A drip drawer 738 mm wide but only 146 mm deep jams when it is pulled at one end, so it needs a guide on its centre line. The cabinet offers a fixed tube with an 11 mm bore, 293.5 mm long, whose mouth lies 1.5 mm behind the closed drawer's back wall. The guide is held to that wall, 1.5 mm thick, by one M4 × 10 screw from inside the drawer, and must stay engaged for the first 260 mm of travel before the drawer lifts away. Assume a 10 N pull, 350 mm off centre, with occasional drips of solvent and acid; 60 a year.

A plain 10 mm bar is strong enough, but a pull at one end still jams the drawer, at the latest when it is about half out. It has 1 mm of play in the 11 mm bore, so it slides freely and holds the shut drawer straight to about 0.2 degrees. Near the end of its travel the hold is looser. A pull at one end also presses the rod against the tube at two points, the harder the less of it is inside. With a friction of 0.2 it slides only while more than 2 × 0.2 × 350 = 140 mm is inside, which is for the first 138 mm of travel. Beyond that it wedges however hard the pull, and no rod that fits this tube would cure it. Even from shut, 10 N at one end is not quite enough: the rod's friction takes 10 × 140 ÷ 278.5 = 5 N, and the empty drawer, about 2.7 kg, drags on the cabinet's floor with 0.2 × 27 = 5.4 N. The drawer's front must therefore be marked to be pulled by its middle knob, where the pull has no lever. The mark must also ask for a hand at each end of the drawer once its sides are out, because it leaves the floor after about 140 mm; its weight would otherwise wedge the rod in the same way. Two hands also keep it straight, while a hand beneath would not fit: the drawer runs only 9.5 mm above the bench. I ask the designer of the drawer's front for this mark, as a solvent-proof label of 150 × 20 mm beside the knob. The label does not make a pull at one end work, so the brief's pull is still missed over the whole travel: from shut it takes 5.4 ÷ (1 − 140 ÷ 278.5) = 10.9 N instead of 10 N, and beyond 138 mm no pull is enough. The lead engineer must choose: accept a drawer that is pulled by its knob and, once its sides are out, by both ends together, or have tube and rod made 125 mm longer, through the partition into the electrics' bay. That would leave 405 − 1.5 − 260 = 143.5 mm inside, which only just slides and takes far more than 10 N. I would accept the knob, which is the drawer's only handle. The pull of 10 N at 350 mm bends the rod with 3.5 N m. At the tapped end, the weakest section, this gives 3,500 ÷ 95.7 mm³ = 37 MPa.

The length is 280 mm. After 260 mm of travel about 18 mm is still inside the tube. With the drawer shut, 15 mm remains free at the far end, so the rod never becomes the stop.

I saw it from bright 303 stainless bar, which needs no turning on the outside and no coating that the tube would scrape off. Only one end is machined: it is faced square and takes an M4 thread 10 mm deep. A saw cut half a degree out would swing the far end by 2.4 mm, and the bore leaves only 0.5 mm on each side. The screw reaches 8.5 mm into the thread after passing the drawer's wall.

The part in CadQuery (millimetres):

```python
"""Drawer rod."""

import cadquery as cq

PITCH = {3: 0.5, 4: 0.7, 5: 0.8, 6: 1, 8: 1.25}  # ISO coarse threads
DRAWER_ROD = (10, 280)


def tap(body, d, depth):
    """A blind thread, with the tap drill three pitches deeper."""
    thread = cq.Workplane("XY").circle(d / 2).extrude(depth)
    drill = cq.Workplane("XY").circle((d - PITCH[d]) / 2).extrude(depth + 3 * PITCH[d])
    return body.cut(thread).cut(drill)


d, length = DRAWER_ROD
rod = cq.Workplane("XY").circle(d / 2).extrude(length)
rod = tap(rod, 4, 10)

result = rod
```
